Background: inside a cabinet cooler, a sloping steel wall has cabinet air in front and warm outdoor air, with compressor noise, behind. Its front face needs insulation.

Position is y back from the unit's front, z up from its underside; mm.

- The slope runs from y 96, z 400 to y 137.4, z 720, with a bend at each end
- Case sides at x ±252.8; a bead of sealant 4.8 wide runs down each corner
- The evaporator's upright rails have their rear faces at y 89.2, so the room at the foot is under 7 mm
- Humid air at speed; outdoor side up to 55 °C or more
- Must not soak up water or shed pieces
- Needed: 2,000 a year

Room at the foot of the slope decides the thickness. With 5 mm of foam about 2 mm stays free behind the evaporator's rails. At 0.04 W/m K that layer passes 8 W/m² K, which is enough to cut the heat through bare steel markedly.

The air is humid, so I take closed-cell EPDM foam, which doesn't soak. It is a plain rectangle, 496 x 319 mm, cut on a steel-rule die with adhesive on its back.

At the sides it ends where the sealant beads begin, so it lies flat and the beads stay visible. At top and bottom it stops 2 mm short of the bends; foam stuck over a bend would lift there.

CAD program (build123d, mm):

```python
"""Slope lining, drawn flat: x runs right from the unit's middle, y up the slope from its lower bend, z forward from the steel."""

from math import hypot
from build123d import *

SHEET = 1.2  # every bend has an inside radius of one thickness
FOLD = 2 * SHEET
WIDTH = 508
HALF = WIDTH / 2
INNER = HALF - SHEET
FAN_ROOM = SHEET + 135  # from the wall to the cover
SHELF_BACK = 96
PARTITION_Y, SLOPE_Z = SHEET + FAN_ROOM, (400, 720)
SLOPE = hypot(PARTITION_Y - SHELF_BACK, SLOPE_Z[1] - SLOPE_Z[0])
LINING_T = 5
LINING_GAP = 2
BEAD_W = 2 * FOLD


def flange(plane, edge, where, length, span, t=SHEET, ear=0):
    """A square bend and its leg at an edge (left, right, low, high) of a sheet that lies on the plane.
    where: the leg's outer face; length: outside, negative against the normal; ear: how far the leg overhangs its bend."""
    way, along = (plane.x_dir, plane.y_dir) if edge in ("left", "right") else (plane.y_dir, plane.x_dir)
    out = way * (1 if edge in ("right", "high") else -1)
    rise = plane.z_dir * (1 if length > 0 else -1)
    centre = plane.origin + way * where + along * sum(span) / 2 + plane.z_dir * t / 2 + rise * 1.5 * t - out * 2 * t
    section, half = Plane(centre, out, out.cross(rise)), (span[1] - span[0]) / 2
    with BuildPart() as part:
        with BuildSketch(section):
            Circle(2 * t)
            Circle(t, mode=Mode.SUBTRACT)
            Rectangle(3 * t, 3 * t, align=(Align.MIN, Align.MAX), mode=Mode.INTERSECT)
        extrude(amount=half, both=True)
        with BuildSketch(section), Locations((t, 0)):
            Rectangle(t, abs(length) - 2 * t, align=Align.MIN)
        extrude(amount=half + ear, both=True)
    return part.part


def panel(plane, u, v, t=SHEET, ear=0, openings=(), **flanges):
    """A sheet on the plane, u and v from outside to outside, with the outlines of its openings. Each flange is a length, or (length, from, to)."""
    flat_u = (u[0] + 2 * t * ("left" in flanges), u[1] - 2 * t * ("right" in flanges))
    flat_v = (v[0] + 2 * t * ("low" in flanges), v[1] - 2 * t * ("high" in flanges))
    edges = {"left": (u[0], flat_v), "right": (u[1], flat_v), "low": (v[0], flat_u), "high": (v[1], flat_u)}
    sizes = {edge: (size[0], size[1:]) if isinstance(size, tuple) else (size, edges[edge][1]) for edge, size in flanges.items()}
    with BuildSketch() as blank, Locations((flat_u[0], flat_v[0])):
        Rectangle(flat_u[1] - flat_u[0], flat_v[1] - flat_v[0], align=Align.MIN)
    with BuildPart() as part:
        extrude(plane * Face(blank.face().outer_wire(), openings), amount=t, dir=plane.z_dir, clean=False)
        if flanges:
            add([flange(plane, edge, edges[edge][0], *size, t, ear) for edge, size in sizes.items()], clean=not openings)
    return part.part


result = panel(Plane.XY, (BEAD_W - INNER, INNER - BEAD_W), (LINING_GAP, SLOPE - LINING_GAP), LINING_T)
```
